The face of a toy remote, 50,000 a year. Datum: centre of the case's back, z to the front, x toward the aerial.

- Rear half: joins at z = 15, 106 x 116 mm, corner radius 20; 2.2 mm screws at (-35, ±43), (41, ±20).
- Circuit board: top z = 11; 2.2 mm screws at (-3.5, ±13), (0, ±47.5), (39, ±32).
- Sticks: pivots (19.8, ±31, 17), domes of radius 15, 5.6 mm posts. Stop them before 30° on either axis; a thumb puts 25 N on the stop.
- Trim keys, 9.2 x 6.2 mm, pointed at one end, the two of each pair pointing apart: (-2.2, ±24.2), (-2.2, ±37.8), (14.6, ±8.8), (28.2, ±8.8).
- Slider: 15.6 x 7.2 mm, centre moving from x = 7.4 to 11.4. Lamp: 3 mm at (34.5, 0).
- Aerial stub: collar 20 mm wide, z = 16.5 to 27.2, flange 24 mm wide behind the +x wall.
- Shoulder keys: 9.4 mm, on the seam, 27° round both +x corners.
- Carrying grip beyond the +x edge: 30 N at x = 69.5.
- Lanyard eye on the face at (-13.7, 0), 6 mm wide inside.

Sticks, trim keys, slider and lamp all reach through this face, so I make it one ABS moulding with 2 mm walls, drawn toward the front. Textured sides lean 3° to release.

Each stick gets a dished well with a 21 mm window. A raised rim round it meets the post at about 28°, so the shell stops the thumb before 30°. The underside is hollowed to 15.4 mm radius, 0.4 mm clear of the dome.

Key holes have 0.2 mm of play a side. Six long bosses carry the board and four short ones take the case screws; all are 4.5 mm across at the mouth and bored for the screws, which also avoids solid lumps. The stub's collar slides into a notch open at the seam, and two ribs behind its flange take the push.

The grip is a bail sloping back at 30°, cored from below to walls of 1.2 to 1.5 mm, thinnest along the bar. Its strength at 30 N is still to be tested.

CAD program (build123d, mm):

```python
"""Front shell."""

import math
from build123d import *

DRAFT = 1
LEAST_DRAFT = 0.7
CASE_L, CASE_W, CASE_CORNER = 106, 116, 20
SEAM, FACE, WALL, TEXTURE_DRAFT = 15, 31, 2, 3
FRONT_EDGE = 14
BLEND = 0.5
REAR_EDGE = 9
CORNER_X, CORNER_Y = CASE_L / 2 - CASE_CORNER, CASE_W / 2 - CASE_CORNER
STICK_X, STICK_Y = 19.8, 31
WELL_D, WELL_STEP_D, WELL_STEP, WELL_DEPTH = 33.5, 30, 0.8, 2.2
WINDOW, WINDOW_CORNER, BEZEL_W, BEZEL_H = 21, 7.5, 1.2, 2
WINDOW_Z = FACE - WELL_DEPTH - 0.4  # where it is narrowest
DOME_R = 15
PIVOT = 6  # over the board
KEY_L = 9.2
KEY_W = 6.2
KEY_POINT = 2.8
KEY_PLAY = 0.2
KEY_PITCH = 13.6
TRIM_X, CENTRE_KEY_X, CENTRE_KEY_Y = -2.2, 21.4, 8.8
KEYS = [(TRIM_X, s * STICK_Y + k * KEY_PITCH / 2, k * 90) for s in (1, -1) for k in (1, -1)] + \
       [(CENTRE_KEY_X + k * KEY_PITCH / 2, s * CENTRE_KEY_Y, 90 - k * 90) for s in (1, -1) for k in (1, -1)]
SLIDER_X, SLIDER_L, SLIDER_W, SLIDER_TRAVEL, SLIDER_PLAY = -0.4, 15.6, 7.2, 4, 0.4
EYE_X, EYE_W, EYE_L, EYE_H, EYE_GAP = -13.7, 3.4, 11, 3, 6
DIMPLE_L, DIMPLE_DEPTH, DIMPLE_R = 11, 1.05, 5.5
HOOD = [(31.2, 4.7), (50.4, 19.6), (54, 17.8)]
HOOD_CROWN = [(30, 31.8), (43, 31.5), (55, 29.3)]
LED_X = 34.5
LED_D = 3
HANDLE_OUT = [(51.5, 40.5), (71.5, 25.5)]
HANDLE_IN = [(51.5, 29), (66.5, 22)]
HANDLE_T, HANDLE_SLOPE = 4.5, 30
COLLAR_W = 20
COLLAR_TOP = 27.2
FLANGE_X, FLANGE_W = 48.9, 24  # a wedge that fills its slot; the rear shell drives it home
BUTTRESS_L, BUTTRESS_T, BUTTRESS_Z, BUTTRESS_TOP = 9, 1.4, 19.2, 29.6
HOOD_WALL = WALL + 0.1
SHOULDER_ANGLE = 27
SHOULDER_D = 9.4
TX_TOP = SEAM - 4
TX_SCREWS = [(x, s * y) for x, y in ((-3.5, 13), (0, 47.5), (39, 32)) for s in (1, -1)]
CASE_SCREWS = [(x, s * y) for x, y in ((-35, 43), (41, 20)) for s in (1, -1)]
SCREW_CLEAR = 2.5
SCREW_PILOT = 1.75
BOSS_D = 4.5
BOTTOM = (Align.CENTER, Align.CENTER, Align.MIN)


def polar(r, angle, across=0):
    """The point r along a line at that angle, and so far to its left."""
    c, s = math.cos(math.radians(angle)), math.sin(math.radians(angle))
    return r * c - across * s, r * s + across * c


def mirrored(half):
    """An outline that is symmetric about x, from its half on the +y side."""
    return [*half, *((x, -y) for x, y in reversed(half))][::-1]


def case_half(way, inset=0):
    """The solid form of the front (1) or rear (-1) half, or of its room."""
    height, edge = (FACE - SEAM, FRONT_EDGE) if way > 0 else (SEAM, REAR_EDGE)
    with BuildPart() as half:
        with BuildSketch(Plane.XY.offset(SEAM)):
            RectangleRounded(CASE_L - 2 * inset, CASE_W - 2 * inset, CASE_CORNER - inset)
        extrude(amount=height - inset, taper=TEXTURE_DRAFT)
        fillet(half.faces().sort_by(Axis.Z)[-1].edges(), edge - inset)
        if way < 0:
            mirror(about=Plane.XY.offset(SEAM), mode=Mode.REPLACE)
    return half.part


def hood(inset=0):
    """The raised plate that carries the antenna, or its room."""
    with BuildPart() as body:
        with BuildSketch(Plane.XY.offset(SEAM)) as plan:
            Polygon(*mirrored(HOOD), align=None)
            offset(amount=-inset, kind=Kind.INTERSECTION)
            fillet(plan.vertices(), 2.5 - inset)
        extrude(amount=FACE + 2 - SEAM, taper=DRAFT)
        with BuildSketch(Plane.XZ):
            with BuildLine():
                crown = ThreePointArc(*[(x, z - inset) for x, z in HOOD_CROWN])
                Polyline(crown @ 1, (HOOD_CROWN[-1][0], FACE + 3), (HOOD_CROWN[0][0], FACE + 3), crown @ 0)
            make_face()
        extrude(amount=CASE_W / 2, both=True, mode=Mode.SUBTRACT)
        if not inset:
            fillet(body.faces().sort_by(Axis.Z)[-1].edges(), BLEND)
    return body.part


HANDLE_PLANE = Plane((CASE_L / 2 + 0.5, 0, SEAM), x_dir=(math.cos(math.radians(HANDLE_SLOPE)), 0, -math.sin(math.radians(HANDLE_SLOPE))),
                     z_dir=(math.sin(math.radians(HANDLE_SLOPE)), 0, math.cos(math.radians(HANDLE_SLOPE))))


def handle():
    """A bail that slopes back from the top edge; it is cored from below."""
    half = [((x - HANDLE_PLANE.origin.X) / math.cos(math.radians(HANDLE_SLOPE)), y) for x, y in (*HANDLE_OUT, *HANDLE_IN)]
    root, bar, inner_root, inner_bar = half
    outline = [(root[0], -root[1]), (bar[0], -bar[1]), bar, root, inner_root, inner_bar, (inner_bar[0], -inner_bar[1]), (inner_root[0], -inner_root[1])]
    with BuildPart() as bail:
        for inset, lean, height, mode in ((0, 0.35, HANDLE_T, Mode.ADD), (1.5, 0.1, HANDLE_T - 1.6, Mode.SUBTRACT)):
            for rise, more in ((0, 0), (height, lean)):
                with BuildSketch(Plane(HANDLE_PLANE.origin + (0, 0, rise), HANDLE_PLANE.x_dir, HANDLE_PLANE.z_dir)) as plan:
                    Polygon(*outline, align=None)
                    offset(amount=-inset - more, kind=Kind.INTERSECTION)
                    if inset:
                        split(bisect_by=Plane.YZ.offset(2 + more))
                    fillet(plan.vertices().filter_by(lambda v: v.X > 10), 1.2 if inset else 2)
            loft(ruled=True, mode=mode)
    return bail.part


def key_outline(grow=0):
    with BuildSketch() as outline:
        back, shoulder, side = -KEY_L / 2, KEY_L / 2 - KEY_POINT, KEY_W / 2
        Polygon((back, -side), (shoulder, -side), (KEY_L / 2 + 0.3, 0), (shoulder, side), (back, side), align=None)
        offset(amount=grow, kind=Kind.INTERSECTION)
        fillet(outline.vertices(), max(0.9 + grow, 0.3))
    return outline.sketch


def shoulder_plane(side):
    """On the case's corner, with z pointing out along the shoulder key."""
    out = (*polar(1, side * SHOULDER_ANGLE), 0)
    x, y = polar(CASE_CORNER, side * SHOULDER_ANGLE)
    return Plane((CORNER_X + x, side * CORNER_Y + y, SEAM), x_dir=(0, 0, 1), z_dir=out)


def well(sunk=0):
    """The dished well round a stick, or the same form a wall lower."""
    with BuildPart() as dish:
        with BuildSketch(Plane.XZ):
            rim, step, floor = WELL_D / 2 + sunk / 2, WELL_STEP_D / 2 + sunk / 2, FACE - WELL_DEPTH - sunk
            top = FACE + 1 if not sunk else FACE - WALL + 0.3
            with BuildLine():
                Polyline((step, FACE - WELL_STEP - sunk), (rim, FACE - sunk), (rim + 0.05, top), (0, top), (0, floor), (WINDOW / 2, floor))
                RadiusArc((WINDOW / 2, floor), (step, FACE - WELL_STEP - sunk), -8)
            make_face()
        revolve(axis=Axis.Z)
    return dish.part


STICKS = [(STICK_X, s * STICK_Y) for s in (1, -1)]
KEY_PLACES = [Location((x, y), a) for x, y, a in KEYS]


def eye_window():
    with BuildPart() as window:
        with BuildSketch(Plane.XY.offset(FACE - WALL)):
            with Locations((EYE_X, 0)):
                Rectangle(EYE_W + 0.7, EYE_GAP + 0.4)
        extrude(amount=WALL + EYE_H - 1.4, taper=3)
    return window.part


def antenna_notch():
    with BuildPart() as notch:
        with BuildSketch(Plane.XY.offset(SEAM)):
            with Locations((CASE_L / 2, 0)):
                Rectangle(6, COLLAR_W + 0.6)
        extrude(amount=COLLAR_TOP + 0.1 - SEAM, taper=DRAFT)
    return notch.part


def shoulder_holes():
    with BuildPart() as holes:
        for side in (1, -1):
            with BuildSketch(shoulder_plane(side)):
                Circle(SHOULDER_D / 2 + KEY_PLAY)
            extrude(amount=4, both=True)
    return holes.part


def board_bosses():
    """They hang from the front shell.."""
    with BuildPart() as bosses:
        with BuildSketch(Plane.XY.offset(TX_TOP)):
            with Locations(*TX_SCREWS):
                Circle(BOSS_D / 2)
        extrude(amount=FACE - TX_TOP, taper=-LEAST_DRAFT)
        with Locations(*[(x, y, TX_TOP) for x, y in TX_SCREWS]):
            Cone(SCREW_PILOT / 2 + 0.03, SCREW_PILOT / 2 - 0.16, FACE - TX_TOP, align=BOTTOM, mode=Mode.SUBTRACT)
            Cone(SCREW_CLEAR / 2, SCREW_PILOT / 2, 0.4, align=BOTTOM, mode=Mode.SUBTRACT)
        add(case_half(1, WALL - 0.5) + case_half(-1, WALL - 0.5), mode=Mode.INTERSECT)
    return bosses.part


def bezel():
    with BuildPart() as rim:
        with BuildSketch(Plane.XY.offset(FACE - WELL_DEPTH + BEZEL_H)):
            RectangleRounded(WINDOW + 2 * BEZEL_W, WINDOW + 2 * BEZEL_W, WINDOW_CORNER + BEZEL_W)
        extrude(amount=-BEZEL_H - 0.3, taper=-10)
        fillet(rim.faces().sort_by(Axis.Z)[-1].edges(), BLEND)
    return rim.part


def lanyard_eye():
    with BuildPart() as eye:
        with BuildSketch(Plane.XY.offset(FACE - 1)):
            Rectangle(EYE_W + 0.3, EYE_L + 0.8)
        with BuildSketch(Plane.XY.offset(FACE + EYE_H)):
            Rectangle(EYE_W - 0.3, EYE_L - 1.6)
        loft()
        fillet(eye.faces().sort_by(Axis.Z)[-1].edges(), BLEND)
    return eye.part


ceiling = FACE - WALL
with BuildPart() as shell:
    add([case_half(1), hood(), handle()])
    add([case_half(1, WALL), hood(HOOD_WALL)], mode=Mode.SUBTRACT)

    # stick wells
    with Locations(*STICKS):
        add(well(WALL))
        add(well(), mode=Mode.SUBTRACT)
        add(bezel())
    with BuildSketch(Plane.XY.offset(WINDOW_Z)):
        with Locations(*STICKS):
            RectangleRounded(WINDOW, WINDOW, WINDOW_CORNER)
    extrude(amount=4, both=True, taper=-DRAFT, mode=Mode.SUBTRACT)
    with Locations(*[(x, y, TX_TOP + PIVOT) for x, y in STICKS]):
        Sphere(DOME_R + 0.4, mode=Mode.SUBTRACT)

    # slider window, key holes and the lamp's hole
    with BuildSketch(Plane.XY.offset(FACE + 1)):
        with Locations((SLIDER_X + (SLIDER_L + SLIDER_TRAVEL) / 2, 0)):
            RectangleRounded(SLIDER_L + SLIDER_TRAVEL + 3 * SLIDER_PLAY, SLIDER_W + 2 * SLIDER_PLAY, 0.4)
        with Locations(*KEY_PLACES):
            add(key_outline(KEY_PLAY))
        with Locations((LED_X, 0)):
            Circle(LED_D / 2 + 0.15)
    extrude(amount=-WALL - 1, mode=Mode.SUBTRACT)

    # lanyard eye over its dimple
    axis_z = FACE + DIMPLE_R - DIMPLE_DEPTH
    with BuildSketch(Plane.XZ):
        with BuildLine():
            arc = ThreePointArc((EYE_X - DIMPLE_L / 2, FACE + 0.01), (EYE_X, FACE - DIMPLE_DEPTH), (EYE_X + DIMPLE_L / 2, FACE + 0.01))
            Polyline(arc @ 1, (EYE_X + DIMPLE_L / 2, axis_z), (EYE_X - DIMPLE_L / 2, axis_z), arc @ 0)
        make_face()
    revolve(axis=Axis((0, 0, axis_z), (1, 0, 0)), mode=Mode.SUBTRACT)
    with Locations((EYE_X, 0)):
        add(lanyard_eye())
    add(eye_window(), mode=Mode.SUBTRACT)

    # the antenna slides up into a notch, between the wall and two ribs
    add(antenna_notch(), mode=Mode.SUBTRACT)
    with BuildSketch(Plane.XY.offset(BUTTRESS_Z)):
        with Locations(*[(FLANGE_X - BUTTRESS_L / 2, s * (FLANGE_W - BUTTRESS_T - 1) / 2) for s in (1, -1)]):
            Rectangle(BUTTRESS_L, BUTTRESS_T)
    extrude(amount=BUTTRESS_TOP - BUTTRESS_Z, taper=-LEAST_DRAFT)

    add(shoulder_holes(), mode=Mode.SUBTRACT)

    # bosses for the board's and the case's screws
    add(board_bosses())
    with BuildSketch(Plane.XY.offset(SEAM)):
        with Locations(*CASE_SCREWS):
            Circle(BOSS_D / 2)
    extrude(amount=ceiling + 0.6 - SEAM, taper=-LEAST_DRAFT)
    with BuildSketch(Plane.XY.offset(SEAM)):
        with Locations(*CASE_SCREWS):
            Circle(SCREW_PILOT / 2 + 0.03)
    extrude(amount=ceiling - 0.5 - SEAM, taper=LEAST_DRAFT, mode=Mode.SUBTRACT)

result = shell.part
```
